This part carries a rover's gripper linkage above the deck. Datum: middle of the wheel axle, x left, y rearward; heights from the part's top face.

The deck lies 12 mm below, with 3.4 mm holes for 2.9 x 13 tapping screws at (±34, -35) and (±18, 17.5). Two cranks turn 0.2 mm above the top face at (±21.9, -11.3), two links at (±6.8, -37.3). The right crank rides on a micro servo: case 22.5 x 11.8, centred at (-27.2, -11.3), tops of its ears at -3, M2 ear holes 27.6 apart. The other three pivots are pins with 3.54 mm spigots, whose caps seat at -4.6.

The fingers' rear ends sweep at this level, no nearer than 32 mm to the crank axes. A sensor bar stands on top, with 3 mm pegs at (±33.5, 11), spacing good to 0.35, and 2.9 mm screws from below at (±40, 7).

Links pull up to 11 N. 50 a year.

Everything here hangs on one flat face with pivots in the right places, so I print a 100 x 57 x 3 mm PLA plate with that face on the bed. It comes off smooth for the cranks, and the legs grow upward without support.

Four 6 mm legs, 9 mm tall, reach the deck. The rear two stand on lugs that carry the plate out to their holes. Pins need 4.6 mm between shoulder and cap, so 9 mm bosses thicken the plate there, and the holes are reamed to 3.5 for a press fit.

The front corners have a 27 mm radius. Square ones would foul the fingers as they open; this leaves about 1 mm.

The servo comes up from below into a 22.9 x 12.2 mm window. Its M2 nuts, 1.6 mm thick, sit in 2 mm pockets so the crank passes over them. One bar peg locates in a 3.2 mm hole, the other in a 4.2 x 3.2 mm slot, which takes up the spread in spacing.

The part in build123d (millimetres):

```python
"""Gripper base. Its top face is z = 0. Bosses bring the pivots to the fingers' thickness, so that both take the same pins."""

from build123d import *

SIDES = (1, -1)  # left, right
DOWN = (Align.CENTER, Align.CENTER, Align.MAX)
OVER = Rot(180, 0, 0)  # a screw or hole that points upward
M2_CLEAR = 2.4
M2_NUT_FLATS = 4.0
PILOT_29 = 2.4
PILOT_29_L = 10.8
EDGE, LEAD_IN = 0.4, 0.3  # chamfers on printed edges and at the mouths of pilot holes
MODULE = 1.5
TEETH = 29
CRANK_X, CRANK_Y = (MODULE * TEETH + 0.25) / 2, -11.3
LINK_X = 6.8
LINK_Y = -37.3
LINK_W = 9
FINGER_T = 4.6
RUN_GAP = 0.2
SPIGOT_HOLE = 3.5
BASE_W, BASE_T, BASE_FRONT, BASE_REAR, BASE_FRONT_R, BASE_REAR_R = 100, 3, -42, 15, 27, 10
LEG_D, LEG_H = 6, 9
FRONT_LEGS = [(s * 34, -35) for s in SIDES]
REAR_LEGS, LUG_D = [(s * 18, 17.5) for s in SIDES], 9  # on lugs behind the motors, where a driver reaches their screws
LEGS = FRONT_LEGS + REAR_LEGS
BASE_PIVOTS = [(CRANK_X, CRANK_Y), *[(s * LINK_X, LINK_Y) for s in SIDES]]
BAR_SCREWS, BAR_PEGS, PEG_D = [(s * 40, 7) for s in SIDES], [(s * 33.5, 11) for s in SIDES], 3
PEG_HOLE, PEG_SLOT_L, BAR_SCREW_HOLE = PEG_D + RUN_GAP, 4.2, 3.6  # the screws' holes are ISO 273 coarse
SERVO_L = 22.5
SERVO_W = 11.8
SERVO_MID = (SERVO_W - SERVO_L) / 2
SERVO_HOLES = [SERVO_MID + s * 27.6 / 2 for s in SIDES]
NUT_POCKET, NUT_POCKET_FLATS = 2, M2_NUT_FLATS + 0.05


def rim_edges(part, end):
    """The outer edges of the part's lowest (0) or highest (-1) face."""
    return part.faces().sort_by(Axis.Z)[end].outer_wire().edges()


def rounded_plate(width, front, rear, front_r, rear_r):
    with BuildSketch(mode=Mode.PRIVATE) as plate:
        with Locations((0, (front + rear) / 2)):
            Rectangle(width, rear - front)
        fillet(plate.vertices().group_by(Axis.Y)[0], front_r)
        fillet(plate.vertices().group_by(Axis.Y)[-1], rear_r)
    return plate.sketch


ears = [(x - CRANK_X, CRANK_Y) for x in SERVO_HOLES]
with BuildPart() as base:
    with BuildSketch():
        add(rounded_plate(BASE_W, BASE_FRONT, BASE_REAR, BASE_FRONT_R, BASE_REAR_R))
        with Locations(*REAR_LEGS):
            Circle(LUG_D / 2)
            Rectangle(LUG_D, LUG_D, align=(Align.CENTER, Align.MAX))
    extrude(amount=-BASE_T)
    chamfer(rim_edges(base, -1), 2 * EDGE)
    with Locations(*[(x, y, -BASE_T) for x, y in LEGS]):
        Cylinder(LEG_D / 2, LEG_H, align=DOWN)
    fillet(base.edges(Select.LAST).filter_by(GeomType.CIRCLE).group_by(Axis.Z)[-1], 0.8)
    with Locations(*[(x, y, -BASE_T) for x, y in BASE_PIVOTS]):
        Cylinder(LINK_W / 2, FINGER_T - BASE_T, align=DOWN)
    with Locations(*BASE_PIVOTS):
        CounterSinkHole(SPIGOT_HOLE / 2, SPIGOT_HOLE / 2 + LEAD_IN, counter_sink_angle=90)
    with Locations(*[Pos(x, y, -BASE_T - LEG_H) * OVER for x, y in LEGS]):
        CounterSinkHole(PILOT_29 / 2, PILOT_29 / 2 + LEAD_IN, PILOT_29_L, counter_sink_angle=90)
    with Locations(*BAR_SCREWS):
        Hole(BAR_SCREW_HOLE / 2)
    # The bar's left peg clocks it in a slot, which takes up the scatter of the two prints; its right peg locates it in a hole
    with BuildSketch():
        with Locations(BAR_PEGS[0]):
            SlotOverall(PEG_SLOT_L, PEG_HOLE)
        with Locations(BAR_PEGS[1]):
            Circle(PEG_HOLE / 2)
    extrude(amount=-BASE_T, mode=Mode.SUBTRACT)
    chamfer(base.edges(Select.LAST).group_by(Axis.Z)[-1], EDGE)
    # Window and nut pockets for the SG90 servo
    with Locations((SERVO_MID - CRANK_X, CRANK_Y)):
        Box(SERVO_L + 2 * RUN_GAP, SERVO_W + 2 * RUN_GAP, BASE_T, align=DOWN, mode=Mode.SUBTRACT)
    with BuildSketch():
        with Locations(*ears):
            RegularPolygon(NUT_POCKET_FLATS / 2, 6, major_radius=False)
        with Locations((SERVO_MID - CRANK_X, CRANK_Y)):
            Rectangle(SERVO_HOLES[0] - SERVO_HOLES[1], NUT_POCKET_FLATS - 1)
    extrude(amount=-NUT_POCKET, mode=Mode.SUBTRACT)
    with Locations(*ears):
        Hole(M2_CLEAR / 2)

result = base.part
```
